Joins a door handle's 10 mm square shaft to a switch's spindle. Depths in mm from the back plate, radii from the axis.

- Handle shaft: 15 deep from 98; secured from the front.
- Spindle: 8 square to 78.6, then a 6 round stub to 80.6 with a 7.6 screw head. Toward ON (clockwise) the socket leads it by up to 30°; toward OFF it drives at once.
- Steel plate, 72 to 74: bore 16.2; two notches to radius 11.7, 114° long, centred left and right, end the 90° turn.
- Return spring: 14.8 inside, behind the plate; one leg reaches in to radius 4.9, the other lies on a 4 mm crank pin at radius 11. The crank sits on the spindle, its front at 67.4.
- Auxiliary slide, 74.1 to 76.1: its toe, 8.4 up and 6 to 13 left, must rise 3 by ON.
- Case front, from 76.5 forward: bore 20.4. A padlock pin through its 6 mm hole, 12.8 right, must bar the turn from OFF.
- Worst load, at ON: 23 N m by hand plus 5 from springs.
- 20,000 a year.

Two square cavities, a journal, stops and a cam share one axis here. Zinc die casting forms them together; only the locking screw's hole is drilled and tapped.

- **Front square:** 10.3 mm at its floor, widening by 0.6° a side as draft. The M4 screw leans 25° from the axis, so a key reaches it from the front.
- **Rear cavity:** the spindle's 8 mm square swept through 30°, which gives the free play.
- **Stops:** two lugs run in the plate's notches. Each takes 28 N m / 2 / 9.75 mm = 1.4 kN. Its root, 3.4 x 2.1 mm, would alone see about 200 MPa in shear, close to what cast zinc bears, so a lobe in front backs each lug.
- **Lobes:** at ON the left one's top stands 11.4 mm up, 3 mm above the toe's rest. The opposite lobe meets the padlock pin.
- **Hub:** 13.8 mm, which leaves the return spring 0.5 mm all round.

CAD program (FreeCAD, mm):

```python
"""Socket."""

import FreeCAD as App
import Part
from FreeCAD import Vector
from math import acos, asin, atan2, cos, degrees, hypot, radians, sin, sqrt, tan

DRAFT = 1
SHAFT_SQUARE = 8
PIN_D = 4
SOCKET_FACE, SOCKET_SQUARE, SOCKET_DEPTH, SOCKET_R = 98, 10.3, 15, 8.3  # for a 10 mm square operating shaft
FLANGE_D, FLANGE_FACE = 20, 84
LOCK_Y = -9.3
LOCK_Z = 96
LOCK_TILT = 25
LOCK_BOSS = 9
LOCK_D = 4
LOCK_DEPTH = 11
TURN = 90
PLAY = 30  # the socket leads the spindle so far toward ON, which lets the springs outrun the hand; toward OFF it drives at once
RETURN_WIRE = 1
RETURN_ARC = 1010
RETURN_BEND = 1.5
RETURN_HUB = 13.8
STOP_LUG, STOP_R = 24, 11.4  # two lugs of the socket run in notches of the front frame plate
LOBE_R, LOBE_NOSE = 12.3, 2.7  # a lobe backs each lug; the left one lifts the auxiliary slide as the main contacts shut
AUX_T = 2
PLATE_T = 2
PLATE_XS = (53, 72)
TOGGLE_X = 63.5
TOGGLE_R = 11
TOGGLE_T = 2.5
SPINDLE_STEP = 78.6
SPINDLE_FRONT = 80.6
STUB_D = 6
BEARING_D = 16
HEAD_D = 7.6
CHEEK_ZS = (TOGGLE_X - 1.5 * TOGGLE_T - 0.15, TOGGLE_X + 0.5 * TOGGLE_T + 0.15)
HUB_BACK, AUX_Z = CHEEK_ZS[1] + TOGGLE_T + 0.1, PLATE_XS[1] + PLATE_T + 0.1
RETURN_FROM = 90 + TURN / 2 + degrees(asin(((PIN_D + RETURN_WIRE) / 2 - RETURN_BEND) / TOGGLE_R))  # its leg lies on a crank pin
ORIGIN, Z = Vector(0, 0, 0), Vector(0, 0, 1)
LOBE_TOP = App.Placement(Vector(0, 0, AUX_Z + AUX_T + 0.3), App.Rotation(Z, Vector(-0.03, 0, 1)))  # of the left lobe, drafted for a slide


def polar(r, angle):
    return r * cos(radians(angle)), r * sin(radians(angle))


def closed_wire(runs, z):
    """Single points and three-point arcs, joined by lines."""
    edges = []
    for run, following in zip(runs, runs[1:] + runs[:1]):
        points = [Vector(x, y, z) for x, y in run]
        if len(points) == 3:
            edges.append(Part.Arc(*points).toShape())
        start = Vector(following[0][0], following[0][1], z)
        if (start - points[-1]).Length > 1e-6:
            edges.append(Part.LineSegment(points[-1], start).toShape())
    return Part.Wire(edges)


def flare(outline, z0, z1, lean=DRAFT):
    """A block that has the outline at z0 and widens toward z1, or narrows if lean is negative."""
    grow = abs(z1 - z0) * tan(radians(lean))
    return Part.makeLoft([closed_wire(outline(0), z0), closed_wire(outline(grow), z1)], True, True)


def post(d, z0, z1, lean=DRAFT):
    """A round boss or cored hole that has the diameter d at z0 and narrows toward z1."""
    height = abs(z1 - z0)
    return Part.makeCone(d / 2, d / 2 - height * tan(radians(lean)), height, Vector(0, 0, z0), Vector(0, 0, z1 - z0))


def above(plane):
    """The room over a tilted plane."""
    return Part.makeBox(60, 60, 20, Vector(-30, -30, 0)).transformed(plane.toMatrix())


def slot(x0, x1, r):
    """Outline of a slot along X, between the centres of its ends."""
    def outline(grow):
        e = r + grow
        return [[(x1, -e), (x1 + e, 0), (x1, e)], [(x0, e), (x0 - e, 0), (x0, -e)]]
    return outline


def lock_screw_seat():
    return App.Placement(Vector(0, LOCK_Y, LOCK_Z), App.Rotation(Vector(1, 0, 0), LOCK_TILT))


def socket_outline(grow):
    """The round socket with the boss for the lock screw."""
    round_in = 0.01  # least radius of the inner corners, which open as the outline shrinks
    r, w = SOCKET_R + 0.3 + grow, LOCK_BOSS / 2 + grow
    corner_r, x = SOCKET_R + 0.3 + round_in, LOCK_BOSS / 2 + round_in
    y = -sqrt(corner_r ** 2 - x ** 2)
    c = round_in - grow
    tx, ty = x * r / corner_r, y * r / corner_r
    mx, my = -1 - x / corner_r, -y / corner_r
    length = hypot(mx, my)
    mx, my = x + c * mx / length, y + c * my / length
    return [
        [(-w, LOCK_Y), (0, LOCK_Y - w), (w, LOCK_Y)],
        [(w, y), (mx, my), (tx, ty)],
        [(tx, ty), (0, r), (-tx, ty)],
        [(-tx, ty), (-mx, my), (-w, y)],
    ]


def lug_outline(grow):
    """Part of a ring, about the X axis."""
    r0, r1 = BEARING_D / 2 - 1, STOP_R + grow
    a0, a1 = (STOP_LUG / 2 + degrees(asin(grow / r)) for r in (r0, r1))
    return [[polar(r1, -a1), (r1, 0), polar(r1, a1)], [polar(r0, a0)], [polar(r0, -a0)]]


def spindle_outline(grow):
    """The spindle's square, swept through its play."""
    half, r = SHAFT_SQUARE / 2 + grow, SHAFT_SQUARE / sqrt(2) + grow
    a = degrees(acos(half / r))
    runs = []
    for turn in range(0, 360, 90):
        runs.append([polar(r, turn + a), polar(r, turn + 45 + PLAY / 2), polar(r, turn + 90 + PLAY - a)])
        runs.append([polar(half / cos(radians(PLAY / 2)), turn + 90 + PLAY / 2)])
    return runs


def return_outline(grow):
    """The return spring's slot."""
    x0, x1 = 2 - grow, RETURN_HUB / 2 + 1 + grow
    y0, y1 = -RETURN_BEND - RETURN_WIRE / 2 - 0.3 - grow, RETURN_WIRE / 2 - RETURN_BEND + grow
    return [[(x0, y0)], [(x1, y0)], [(x1, y1)], [(x0, y1)]]


def square_outline(grow):
    """The square for the operating shaft."""
    s, c = SOCKET_SQUARE / 2 + grow, SOCKET_SQUARE / 2 - 0.8
    m = c + (0.8 + grow) / sqrt(2)
    k = 2.2 + grow  # the key sets the handle's way round
    slope = atan2(0.5, 2.2)  # the screw's way in
    tip = -SOCKET_SQUARE / 2 - 0.5 - grow / cos(slope)
    n = (-s - tip) / tan(slope)
    return [
        [(0, tip)],
        [(n, -s)],
        [(c, -s), (m, -m), (s, -c)],
        [(s, c), (m, m), (c, s)],
        [(k, s)],
        [(k, s + 1)],
        [(-k, s + 1)],
        [(-k, s)],
        [(-c, s), (-m, m), (-s, c)],
        [(-s, -c), (-m, -m), (-c, -s)],
        [(-n, -s)],
    ]


def socket_room():
    """The square for the operating shaft; behind it, room for a screw's head and the spindle's stub."""
    floor = SOCKET_FACE - SOCKET_DEPTH
    return [
        flare(square_outline, floor, SOCKET_FACE + 1, 0.6),
        post(HEAD_D + 0.8, floor, SPINDLE_FRONT - 0.2, 3),
        post(STUB_D + 0.3, SPINDLE_FRONT, SPINDLE_STEP + 0.2),
    ]


def socket_blank():
    """The shaft socket as it is cast."""
    lobe = flare(slot(LOBE_R - 6, LOBE_R, LOBE_NOSE), AUX_Z + AUX_T + 0.3, AUX_Z, -2)
    lobe = lobe.rotated(ORIGIN, Z, 180 + TURN / 2).cut(above(LOBE_TOP))

    socket = flare(socket_outline, FLANGE_FACE, SOCKET_FACE, -1.2).cut(above(lock_screw_seat()))
    lug = flare(lug_outline, AUX_Z, PLATE_XS[1], -DRAFT)  # stop lugs
    socket = socket.multiFuse([
        post(FLANGE_D, FLANGE_FACE, AUX_Z),
        lobe,
        lobe.rotated(ORIGIN, Z, 180),
        post(BEARING_D, AUX_Z, PLATE_XS[1]),
        post(RETURN_HUB, PLATE_XS[1], HUB_BACK),
        lug.rotated(ORIGIN, Z, TURN / 2),
        lug.rotated(ORIGIN, Z, 180 + TURN / 2),
    ]).removeSplitter()

    spindle = flare(spindle_outline, SPINDLE_STEP + 0.2, HUB_BACK - 0.8, 0.6)
    spring = flare(return_outline, PLATE_XS[1], HUB_BACK - 1, 2).rotated(ORIGIN, Z, RETURN_FROM - RETURN_ARC)
    # the boss is cored from both sides
    front_core = post(2.4, SOCKET_FACE, LOCK_Z - 3.5, 2.5).translated(Vector(0, LOCK_Y + 0.6, 0))
    back_core = flare(slot(-1, 1, 1), FLANGE_FACE, FLANGE_FACE + 5, -3).translated(Vector(0, -FLANGE_D / 2 - 1.2, 0))
    for core in [spindle, spring, *socket_room(), front_core, back_core]:
        socket = socket.cut(core)
    return socket.removeSplitter()


lock_hole = Part.makeCylinder(LOCK_D / 2, LOCK_DEPTH, Vector(0, 0, -LOCK_DEPTH))
socket = socket_blank().cut(lock_hole.transformed(lock_screw_seat().toMatrix()))

result = socket.removeSplitter()
Part.show(result)
```
